- Front right upright in a battery cabinet's frame; 600 a year, indoors.
- Datum: x from the centre line, y from the door's front, z from the floor.
- Bottom: deck at z 95, with a slot 11 x 2 mm, lengthwise, at x 101.25, y 57. Top: a cross rail at z 847.5.
- Eight cross rungs, y 46 to 64, meet its inner face, and so does a header above z 833. Together they bring down 350 N.
- Shelves slide in past it, at x 99.5.
- Clamping bars for the batteries lie on its outer face, x 102. Each is held by an M5 screw at y 56, z 161, 353, 545 and 737, pulling outward with 123 N.
- A door hinge plate lies on the deck from x 103.5 to 120.5, up to z 99.
- Room: y 40 to 64, out to x 120.5.

Shelves pass on the inside and clamping bars lie on the outside, so the post must be thin where both meet it. An angle does that: a web 21.5 mm deep along the shelves' path, and a flange turned outward at its front edge, 18.5 mm over the corner.

It is 1.5 mm DC01, laser-cut with one bend and zinc-plated. The flange starts at z 103, 4 mm above the hinge plate. Below that only 17 mm of web carries the load: 350 / (17 x 1.5) = 14 MPa, so thicker sheet would gain nothing.

Sheet of 1.5 mm holds less than two turns of an M5 thread. The four holes are therefore 6.4 mm, for clinch nuts pressed in from the inside, where the screws pull them against the sheet.

A tenon 10 mm wide drops into the deck's slot and sets the post's place before it is welded.

The model, in FreeCAD:

```python
"""Right post."""

import math
import FreeCAD as App
import Part
from FreeCAD import Vector

BODY_BOTTOM = 93
FRAME_T = 1.5
DECK_T = 2
CLINCH = {4: (5.4, 7.9, 2), 5: (6.4, 8.7, 2), 6: (8.7, 11, 4)}  # self-clinching nuts: hole, body, height
FLANGE_LOW = 100
DECK_Z = BODY_BOTTOM + DECK_T
RELIEF = 3
BAY_YS = (64, 730)  # front and rear ends of the side opening for the batteries; the post's rear edge is at the first
BAY_Y = sum(BAY_YS) / 2
POST_X, POST_FRONT, POST_D = 102, 42.5, 17  # the web's outer face, the flange's front face, and the flange's reach beyond the web
POST_INNER = POST_X - FRAME_T
POST_TENON = 10
TENON_Y = 57
RAIL_Z = 847.5
TIER_COUNT, TIER_PITCH = 4, 192
TIER_ZS = [DECK_Z + k * TIER_PITCH for k in range(TIER_COUNT)]
RETAINER_L = 664
RETAINER_RISE = 66
EAR_SCREW = 9
RIGHT = Vector(1, 0, 0)
UP = Vector(0, 0, 1)


def span(size, middle=0):
    return middle - size / 2, middle + size / 2


RETAINER_HOLES = span(RETAINER_L + 2 * EAR_SCREW)
RETAINER_SCREW_YS = [BAY_Y + y for y in RETAINER_HOLES]


def angle_section(z):
    """The section of a folded sheet, with its bend rounded inside and outside."""
    x0, x1, x2 = POST_INNER, POST_X, POST_X + POST_D
    y0, y1, y2 = POST_FRONT, POST_FRONT + FRAME_T, BAY_YS[0]
    cx, cy = x0 + 2 * FRAME_T, y0 + 2 * FRAME_T  # centre of the bend

    def line(a, b):
        return Part.LineSegment(Vector(*a, z), Vector(*b, z)).toShape()

    def bend(r):
        d = r * math.sqrt(0.5)
        return Part.Arc(Vector(cx - r, cy, z), Vector(cx - d, cy - d, z), Vector(cx, cy - r, z)).toShape()

    return Part.Face(Part.Wire([
        line((x0, y2), (x0, cy)),
        bend(2 * FRAME_T),
        line((cx, y0), (x2, y0)),
        line((x2, y0), (x2, y1)),
        line((x2, y1), (cx, y1)),
        bend(FRAME_T),
        line((x1, cy), (x1, y2)),
        line((x1, y2), (x0, y2)),
    ]))


def block(xs, ys, zs):
    return Part.makeBox(xs[1] - xs[0], ys[1] - ys[0], zs[1] - zs[0], Vector(xs[0], ys[0], zs[0]))


def make_right_post():
    """Angle ahead of the batteries, with a tenon in the deck; its flange stops short of the hinge plate."""
    web, root = (POST_INNER, POST_X), POST_FRONT + 3 * FRAME_T
    low = FLANGE_LOW + RELIEF
    post = angle_section(low).extrude(UP * (RAIL_Z - low))
    post = post.fuse([
        block(web, (root, BAY_YS[0]), (DECK_Z, RAIL_Z)),
        block(web, span(POST_TENON, TENON_Y), (BODY_BOTTOM, DECK_Z)),
    ]).removeSplitter()
    depth = 8
    holes = [
        Part.makeCylinder(CLINCH[5][0] / 2, depth, Vector(POST_X - depth, RETAINER_SCREW_YS[0], z + RETAINER_RISE), RIGHT)
        for z in TIER_ZS
    ]
    return post.cut(holes)


result = make_right_post()
Part.show(result)
```
